A small drone carries its battery strapped on top of a flat plate. The battery must not slide, or rest on the plate's screw heads.

- The plate is 25.2 mm wide here. Datum: the centre of this area.
- Screw heads 1.3 mm high stand at (±8.5, -29), under the battery.
- Four M2 accessory holes, 20 mm square about the datum, must stay usable. Each is counterbored from above, 3.7 mm wide and 0.7 mm deep, for a screw head 3.6 mm wide and 1.3 mm high.
- Four lengthwise plate slots, 2.2 mm wide, must stay open: at x ±3.1, 15.6 mm long, and at x ±9.3, 9.8 mm long, all centred on y 0.
- The strap presses the battery down with about 12 N.
- Outdoor use in dry weather; 3,000 a year.

Grip and a little height are all that is asked, so this is a flat piece of adhesive-backed rubber. At 2 mm thick it holds the battery 0.7 mm above the screw heads. The strap's 12 N over some 550 mm² is only 0.02 MPa, so the rubber hardly sinks.

It is 25.2 mm wide, the full width of the plate, and 29 mm long, which keeps it clear of the screws at y -29. Its corners are rounded to 2 mm. The four slots repeat those beneath.

Over each accessory hole is a notch 4 mm wide. A plain 2.1 mm hole would cover the plate's counterbore, so a 3.6 mm screw head couldn't reach its seat, and would stand 1.3 mm above the rubber, against the battery. In the notches the heads lie 1.4 mm below it. Each notch is rounded about the hole's centre and open to the nearer long side, where a closed 4 mm hole would leave only 0.6 mm of rubber.

I cut it by laser. The slots are too narrow for a steel-rule die, and 3,000 a year doesn't ask for a better tool.

CAD program (FreeCAD, mm):

```python
"""Battery pad."""

import FreeCAD as App
import Part
from FreeCAD import Vector

VIDEO_PITCH = 20
NOTCH_W = 4  # lets a 3.6 screw head down into the plate's counterbore
SLOT_W = 2.2
LONG_SLOTS = [(2.6, -18.5, 7.6), (7.8, -18.5, 7.6), (3.1, 0, 15.6), (9.3, 0, 9.8)]  # x, y, length; the plate's slots at y -18.5 end 0.2 short of the pad and don't cut it
GRIP_W, GRIP_L, GRIP_T = 25.2, 29, 2


def slot(spacing, width):
    """A slot along x, centred on the origin, with its end arcs' centres spacing apart."""
    h, r = spacing / 2, width / 2
    wire = Part.Wire([
        Part.LineSegment(Vector(-h, -r, 0), Vector(h, -r, 0)).toShape(),
        Part.Arc(Vector(h, -r, 0), Vector(h + r, 0, 0), Vector(h, r, 0)).toShape(),
        Part.LineSegment(Vector(h, r, 0), Vector(-h, r, 0)).toShape(),
        Part.Arc(Vector(-h, r, 0), Vector(-h - r, 0, 0), Vector(-h, -r, 0)).toShape(),
    ])
    return Part.Face(wire).extrude(Vector(0, 0, GRIP_T))


def long_slots():
    slots = []
    for x, y, length in LONG_SLOTS:
        upright = slot(length - SLOT_W, SLOT_W).rotated(Vector(0, 0, 0), Vector(0, 0, 1), 90)
        for side in (x, -x):
            slots.append(upright.translated(Vector(side, y, 0)))
    return slots


pad = Part.makeBox(GRIP_W, GRIP_L, GRIP_T, Vector(-GRIP_W / 2, -GRIP_L / 2, 0))
pad = pad.makeFillet(2, [e for e in pad.Edges if e.BoundBox.ZLength > GRIP_T / 2])
pad = pad.cut(long_slots())

# notches, rounded about the plate's holes and open to the long sides
notch = slot(GRIP_W - VIDEO_PITCH, NOTCH_W)
pad = pad.cut([
    notch.translated(Vector(x, y, 0))
    for x in (-GRIP_W / 2, GRIP_W / 2)
    for y in (-VIDEO_PITCH / 2, VIDEO_PITCH / 2)
])

result = pad
Part.show(result)
```
